A blower on a drone's deck must draw all its air from the electronics bay below, not from the space around it. Design the piece that joins them.

Heights from the deck; lengths forward from two fan posts, 17.6 mm each side.
- Posts: tops at 6.3 mm, for 2 mm screws. Blower's underside: 7.5 mm.
- Inlet: 23 mm across, facing down, centred 13 mm forward. The blower reaches 28 mm forward.
- The deck ends at 15.5 mm. Its air slot is 24 mm wide, from 4.5 mm to that edge.
- The bay's front wall stands from 18.3 to 19.8 mm, its top 2.4 mm below the deck.
- Behind 4.5 mm forward, side covers stand 20 mm out. Their tops slope up from the deck there to 5 mm above it just behind the posts.
- Leads run aft on the deck within 10.2 mm of the centre, up to 2 mm high. Five thin leads drop into the bay on the left, 16 to 18.6 mm out, 11.5 to 15.7 mm forward.

150,000 a year, up to 40 °C outside.

The inlet reaches forward past the bay's front wall, so a plain collar would let in outside air. I make a plate with a skirt below it. The plate fills the 1.2 mm between posts and blower and is clamped by the blower's own screws. In front it has a tongue that covers the part of the inlet ahead of the skirt; the hole through the plate is cut off straight there.

The skirt's walls are 1.2 mm thick at the plate and thin to 1.0 mm at the lower edge. In front it reaches down to 0.1 mm above the bay's wall; further back it stops just over the deck. Behind 6.1 mm forward the plate narrows to 19.85 mm each side, clear of the covers, and the skirt's sides step in with it and run on to the posts. Without them a gap 4 mm long and 6.3 mm high would stay on each side, and the low covers shut little of it: about 42 mm² would be open at the two sides, against 264 mm² for the deck's slot. A low opening 21 mm wide passes the leads aft, and a slot on the left passes the other five. Some 50 mm² would stay open round the leads, so soft foam 3 mm thick, cut 1 mm larger than each opening, is pressed in round them and glued to the shroud, where the blower can't suck it in. Slits remain at the fits: 0.3 to 0.4 mm before and behind each post and 0.1 mm under the skirt, but 1.2 mm under its sides ahead of the deck, where the bay's side walls end 3.5 mm below the deck. Together they are some 23 mm² or 9% of the deck's slot, so a little outside air still gets in.

It is a PC-ABS moulding. The skirt's walls have slight draft, so it leaves the core in a straight pull.

CAD program (CadQuery, mm):

```python
"""Fan shroud. The deck is at z = 104 and the fan posts are at y = -15.5; forward is -y, left is +x."""

import math
import cadquery as cq

CLEAR = 2.3
FRAME_Z = (49, 104)
FRAME_FRONT = -31
TUNNEL_Z = (50.9, 101.6)
FAN_POST = (17.6, -15.5)
CARRIER_Y = (-35.3, -33.8)
FAN_SIZE, FAN_Y, FAN_Z = 30, -28.5, (111.5, 118.5)
FAN_INLET, SHROUD_X, SHROUD_WALL = 23, 19.75, 1.2
ON_DECK = FRAME_Z[1] + 1.2


def rect(u0, u1, v0, v1, r=0):
    """The corners of a rectangle, with their radius."""
    return [(u0, v0, r), (u1, v0, r), (u1, v1, r), (u0, v1, r)]


def both(spots):
    """The spots and their mirror images on the right side."""
    return [(side * x, *rest) for x, *rest in spots for side in (1, -1)]


def outline(corners, h, inset=0):
    """A polygon (u, v, corner radius) at height h, drawn in by inset."""
    spots = [cq.Vector(u, v, h) for u, v, _ in corners]
    hand = math.copysign(1, sum(a.cross(b).z for a, b in zip(spots, spots[1:] + spots[:1])))
    turns = []
    for k, (p, (*_, r)) in enumerate(zip(spots, corners)):
        a, b = (p - spots[k - 1]).normalized(), (spots[(k + 1) % len(spots)] - p).normalized()
        bend = math.atan2(a.cross(b).z, a.dot(b))
        p = p + cq.Vector(-a.y - b.y, a.x + b.x, 0) * (hand * inset / (1 + a.dot(b)))
        r = r and max(r - inset * math.copysign(1, bend * hand), 0.2)
        run = r * abs(math.tan(bend / 2))
        turns.append((p - a * run, p + (b - a).normalized() * (r / math.cos(bend / 2) - r), p + b * run))
    edges = []
    for (start, middle, end), following in zip(turns, turns[1:] + turns[:1]):
        if (end - start).Length > 1e-6:
            edges.append(cq.Edge.makeThreePointArc(start, middle, end))
        edges.append(cq.Edge.makeLine(end, following[0]))
    return cq.Wire.assembleEdges(edges)


def prism(corners, h0, h1, draft, inset=0):
    """The outline from h0 to h1, narrowing toward h1 by the draft angle."""
    drawn_in = inset + abs(h1 - h0) * math.tan(math.radians(draft))
    return cq.Workplane(obj=cq.Solid.makeLoft([outline(corners, h0, inset), outline(corners, h1, drawn_in)], True))


def shroud_room():
    """The room between the board bay and the fan's inlet."""
    return prism(rect(-SHROUD_X, SHROUD_X, CARRIER_Y[0] + SHROUD_WALL, FAN_POST[1] + 1), FRAME_Z[1] - 3, FAN_Z[0] - SHROUD_WALL, 0.6, -0.1)


def shroud_notches():
    """Room for the deck, the flanks and the fan's posts, and the cables' way aft."""
    deck, under = FRAME_Z[1], FAN_Z[0] - SHROUD_WALL
    return [prism(rect(-30, 30, FRAME_FRONT - 0.2, 0), deck - 4, deck + 0.1, 1),
            *(prism(rect(way * (FAN_POST[0] - 2.4), way * 30, -21.6, 0), deck - 4, under, 1) for way in (1, -1)),
            prism(rect(-10.5, 10.5, -20, 0), deck - 4, ON_DECK + 1, 1)]


(top, _), rear, outer = FAN_Z, FAN_Y + FAN_SIZE / 2, SHROUD_X + SHROUD_WALL
under, ear = top - SHROUD_WALL, SHROUD_X + 0.1

shroud = prism([(-outer, CARRIER_Y[0], 1), (-13, CARRIER_Y[0], 1), (-9, FAN_Y - 13, 3), (9, FAN_Y - 13, 3), (13, CARRIER_Y[0], 1), (outer, CARRIER_Y[0], 1),
                (outer, -21.6, 0), (ear, -20, 0), (ear, rear + 0.2, 1), (-ear, rear + 0.2, 1), (-ear, -20, 0), (-outer, -21.6, 0)], under, top, 1)
shroud = shroud.union(prism(rect(-outer, outer, CARRIER_Y[0], rear + 0.2, 1), under, TUNNEL_Z[1] + 0.1, 0.6))
for room in (shroud_room(), *shroud_notches()):
    shroud = shroud.cut(room)
for way in (1, -1):  # the skirt's sides step in past the flanks and run on to the fan's posts
    shroud = shroud.union(prism([(way * (ear - SHROUD_WALL), -22.5, 0), (way * (outer - 0.3), -22.5, 0), (way * (outer - 0.3), -21.3, 0), (way * ear, -21.3, 0),
                                 (way * ear, FAN_POST[1] - 2.1, 0), (way * (ear - SHROUD_WALL), FAN_POST[1] - 2.1, 0)], under, FRAME_Z[1] + 0.1, 0.6))

below = cq.Workplane("XY", origin=(0, 0, under - 1))
through = SHROUD_WALL + 2
inlet = below.center(0, FAN_Y).circle(FAN_INLET / 2).extrude(through)
shroud = shroud.cut(inlet.intersect(shroud_room().translate((0, 0.3, 3))))
leads = below.center(17.3, -29.5).rect(3.8, 5.8).extrude(through).edges("|Z").fillet(1)
shroud = shroud.cut(leads)  # leads of fan and satellite board, with foam round them
shroud = shroud.cut(below.pushPoints(both([FAN_POST])).circle(CLEAR / 2).extrude(through))

result = shroud
```
